A generator set stands on six rubber feet, each under the 5 mm lower flange of a steel channel, and this part must carry a foot's load from that flange into the channel's web. Measured from the inside corner of web and flange, whose bend has an inner radius of 5 mm, the flange reaches 105 mm out, the web rises 280 mm, and the foot's M16 stud comes up 50 mm from the web and stands 35 mm above the flange; a 3 mm washer of 30 mm diameter and a nut 15 mm high go on it. The heaviest foot carries an estimated 10.4 kN, outdoors, stiffening plates leave 225 mm free along the channel on each side of the stud, and 900 parts are needed a year.

The stud stands 50 mm out from the web, so the foot tries to bend the flange up. Over a 170 mm length the 5 mm flange alone would see 10,400 × 50 / (170 × 5² / 6) = 734 MPa, far past yield.

The pad is therefore an angle of 10 mm S235, 170 mm long, laser cut, folded and welded into the corner. Its upright leg is 135 mm high and passes the moment into the web. With a lever of 45 mm to the middle of that leg, the pad alone sees 10,400 × 45 / (170 × 10² / 6) = 165 MPa, below the 235 MPa yield.

The lower leg is 99 mm wide and stops 6 mm short of the flange's edge, which leaves a land for the weld. The outer bend radius of 25 mm clears the channel's own bend. The inner one, 15 mm, ends 10 mm before the washer, so the washer lies flat round the drilled 18 mm hole.

The part in FreeCAD (millimetres):

```python
"""Foot pad. An angle, welded all round in the rail's corner: it carries a foot's load from the flange into the web.

The rail is the steel channel. The inside corner of its web and flange lies at y = 505, z = 5, and the stud at x = 0.
"""

import math

import FreeCAD as App
import Part
from FreeCAD import Vector

CLEAR = {4: 4.5, 5: 5.5, 6: 6.6, 8: 9, 10: 11, 12: 13.5, 16: 18}  # clearance hole for each thread
RAIL_T = 5
RAIL_WEB = 500
RAIL_TOE = 610
FOOT_Y = 555
FOOT_PAD_L, FOOT_PAD_H, FOOT_PAD_T, FOOT_PAD_R, WELD_LAND = 170, 140, 10, 15, 6


def foot_pad_blank():
    web = RAIL_WEB + RAIL_T
    toe = RAIL_TOE - WELD_LAND
    x = -FOOT_PAD_L / 2
    outer = FOOT_PAD_R + FOOT_PAD_T
    # centre of the bend
    y, z = web + outer, RAIL_T + outer

    def bend(radius):
        d = radius * math.sqrt(0.5)
        return Part.Arc(Vector(x, y - radius, z), Vector(x, y - d, z - d), Vector(x, y, z - radius)).toShape()

    def line(a, b):
        return Part.LineSegment(Vector(x, *a), Vector(x, *b)).toShape()

    profile = Part.Wire([
        line((web, FOOT_PAD_H), (web, z)),
        bend(outer),
        line((y, RAIL_T), (toe, RAIL_T)),
        line((toe, RAIL_T), (toe, RAIL_T + FOOT_PAD_T)),
        line((toe, RAIL_T + FOOT_PAD_T), (y, RAIL_T + FOOT_PAD_T)),
        bend(FOOT_PAD_R),
        line((web + FOOT_PAD_T, z), (web + FOOT_PAD_T, FOOT_PAD_H)),
        line((web + FOOT_PAD_T, FOOT_PAD_H), (web, FOOT_PAD_H)),
    ])
    return Part.Face(profile).extrude(Vector(FOOT_PAD_L, 0, 0))


hole = Part.makeCylinder(CLEAR[16] / 2, FOOT_PAD_T, Vector(0, FOOT_Y, RAIL_T))

result = foot_pad_blank().cut(hole)
Part.show(result)
```
